A flexible conduit, 30 mm across, ends above a laser cutting head. Your part grips it there, so that the optical fibre inside never feels its pull, which we set at 50 N from any side, plus twist.

Heights count from the top of the fibre's receiver, on the fibre's axis. The fibre's plug is 20 mm across and stands up to 15 mm. The fibre goes straight down into it and must not be touched. Three 6 mm hoses leave the conduit on the front side, and five cables of 2.6 to 4.8 mm leave on the back, all below the conduit's end.

The support is an upright bar, 20 mm wide, whose mounting face is 19 mm in front of the axis and ends 11 mm up. It has two 4.5 mm holes, 5 mm either side of centre, 6 mm up. Fitters must be able to free the conduit with one tool. 200 a year.

The part must grip at the top, let lines out in the middle and stand on the bar at the bottom. One turned tube of 6061, 42 mm across and 47 mm long, can do all three, and the cut-outs are then milled.

The foot has a 24 mm bore, which clears the fibre's plug by 2 mm. A flat on its front meets the bar, with two M4 threads. Above it the bore is 30.04 mm for the conduit.

Two windows open the middle. The large front one passes the three hoses, the smaller one behind passes the cables. The front window also runs round to a 4 mm slit in the side, so over a third of the 13 mm top band is free to close.

One M3 screw draws the slit together. With 1 kN in it, the free part presses the conduit against the fixed part with about as much. Both sides grip, so at a friction of 0.2 the band holds about 2 × 1,000 × 0.2 = 0.4 kN, far above the 50 N pull. The tube is anodised against wear.

The model, in CadQuery:

```python
"""Conduit cuff. z = 0 is the underside of its foot, 1 mm above the top of the fibre's receiver; the front is +y."""

import cadquery as cq

LEAD_IN = 0.5
CLEAR = {3: 3.4, 4: 4.5, 5: 5.5, 6: 6.6, 8: 9, 10: 11, 12: 13.5, 16: 18.5}

CUFF_FLAT = 19
STAY_TOP_SCREWS = [(-5, 5), (5, 5)]


def drilled(start, end, d, spots):
    """Round tools at spots (x, z), from y = start back to y = end."""
    return cq.Workplane("XZ", origin=(0, start, 0)).pushPoints(spots).circle(d / 2).extrude(start - end)


def milled(start, end, x0, x1, z0, z1, r):
    """A pocket with rounded corners, from y = start back to y = end."""
    return (
        cq.Workplane(origin=(x0, end, z0))
        .box(x1 - x0, start - end, z1 - z0, centered=False)
        .edges("|Y")
        .fillet(r)
    )


CUFF_H, CUFF_FOOT, CUFF_BAND = 47, 10, 13
CUFF_SCREWS, CUFF_SEAT = [(18, CUFF_H - 6)], 6
OUTER_R, FOOT_R, BORE_R = 42 / 2, 24 / 2, 30.04 / 2

# The half section (r, z), with a chamfer on every square edge
cuff = (
    cq.Workplane("XZ")
    .polyline([
        (FOOT_R + LEAD_IN, 0),
        (OUTER_R - LEAD_IN, 0),
        (OUTER_R, LEAD_IN),
        (OUTER_R, CUFF_H - LEAD_IN),
        (OUTER_R - LEAD_IN, CUFF_H),
        (BORE_R + LEAD_IN, CUFF_H),
        (BORE_R, CUFF_H - LEAD_IN),
        (BORE_R, CUFF_FOOT),
        (FOOT_R + LEAD_IN, CUFF_FOOT),
        (FOOT_R, CUFF_FOOT - LEAD_IN),
        (FOOT_R, LEAD_IN),
    ])
    .close()
    .revolve(360, (0, 0, 0), (0, 1, 0))
)

# Clamping screw: head seat, clearance hole and thread
cuff = (
    cuff.cut(drilled(16, CUFF_SEAT, 6.2, CUFF_SCREWS))
    .cut(drilled(CUFF_SEAT, 0, CLEAR[3], CUFF_SCREWS))
    .cut(drilled(0, -15, 3, CUFF_SCREWS))
)

# the hoses leave by this window, which also frees the band
cuff = cuff.cut(milled(22, -2, -12, 28, CUFF_FOOT, CUFF_H - CUFF_BAND, 5.5))
# and the cables by this one
cuff = cuff.cut(milled(-2, -22, -9, 7, CUFF_FOOT + 1, CUFF_H - CUFF_BAND - 1, 5.5))

# Flat for the stay, with its screws
cuff = cuff.cut(milled(22, CUFF_FLAT, -16, 16, -8, CUFF_FOOT + 9, 5.5))
cuff = cuff.cut(drilled(CUFF_FLAT, 8, 4, STAY_TOP_SCREWS))

# Slit through the band, from the window up
slit = cq.Workplane(origin=(14, -2, CUFF_H - CUFF_BAND - 4)).box(8, 4, CUFF_BAND + 6, centered=False)
result = cuff.cut(slit)
```
